The rotor core of an eight-pole servomotor is a 280 mm stack of identical plates on the shaft. It carries the magnets, and their flux passes through it. The motor is synchronous, so the core turns with the field. 2,000 rotors a year.

- Shaft seat 55.05 mm, with a keyway 10 mm wide whose floor is 25.1 mm from the axis.
- Eight rows of magnets, evenly spaced, the first in line with the keyway. Each has a flat foot 31.8 mm wide, 45 mm from the axis, and sides that lean inwards by 20 degrees. Its top is at 51 mm radius.
- A glass bandage 0.3 mm thick goes round the magnets, wound on at 50 N for each mm of its width.
- Magnets must stay in place without glue at 3,000 rpm: 225 N outward on each 40 mm length.
- Peak torque 320 Nm over the whole stack.
- Keep the rotor light.

With the field standing still in the core, thick plates are acceptable. I stamp them 4 mm thick from DC01, so 70 make the stack. Slot ripple will still cause some eddy loss, which has to be measured.

Eight dovetails are punched into the 100 mm outline, 32 mm wide at the foot, which leaves the magnets 0.1 mm a side. With that play a magnet could lift 0.1 / tan 20° = 0.27 mm before the lips catch it, so the lips alone don't keep it still. The bandage does: it presses each 40 mm length on its seat with 2 x 50 x 40 x sin 22.5° = 1,530 N, against 225 N outward. If the bandage fails, the lips still hold the magnets by shape. Ten plates then share each 225 N, about 23 N a plate.

A 9.9 mm tab in the bore enters the keyway. At peak torque each plate carries 320 / 70 = 4.6 Nm, which presses the tab's side with about 25 MPa. The 55 mm bore is 0.05 mm under the shaft, so the warmed plates also grip.

Eight 9 mm holes lie under the middle of the magnets, where the flux parts to either side and needs the steel least. They take 1.1 kg out of the stack.

The part in build123d (millimetres):

```python
"""Rotor lamination."""

from math import radians, tan
from build123d import *

ROTOR_SHEET_T = 4
POLES = 8
MAGNET_R = 51
MAGNET_SEAT = 45
MAGNET_W = 32
DOVETAIL = 20
CORE_D, CORE_BORE, CORE_HOLE, CORE_HOLE_CIRCLE = 100, 55, 9, 72
TAB_W = 9.9
TAB_R = 25.3


def lean(height, angle):
    return height * tan(radians(angle))


def dovetail_section(play=0):
    height = MAGNET_R - MAGNET_SEAT + 1
    foot = MAGNET_W / 2 - play
    with BuildSketch() as section:
        Polygon((MAGNET_SEAT, -foot), (MAGNET_SEAT + height, lean(height, DOVETAIL) - foot),
                (MAGNET_SEAT + height, foot - lean(height, DOVETAIL)), (MAGNET_SEAT, foot), align=None)
    return section.sketch


def core_bore_section():
    with BuildSketch() as section:
        Circle(CORE_BORE / 2)
        with Locations((TAB_R, 0)):
            Rectangle(TAB_W, TAB_W, align=(Align.MIN, Align.CENTER), mode=Mode.SUBTRACT)
    return section.sketch


seat = dovetail_section()
with BuildPart() as lamination:
    with BuildSketch():
        Circle(CORE_D / 2)
        add(core_bore_section(), mode=Mode.SUBTRACT)
        with PolarLocations(0, POLES):
            add(seat, mode=Mode.SUBTRACT)
        with PolarLocations(CORE_HOLE_CIRCLE / 2, POLES):
            Circle(CORE_HOLE / 2, mode=Mode.SUBTRACT)
    extrude(amount=ROTOR_SHEET_T)

result = lamination.part
```
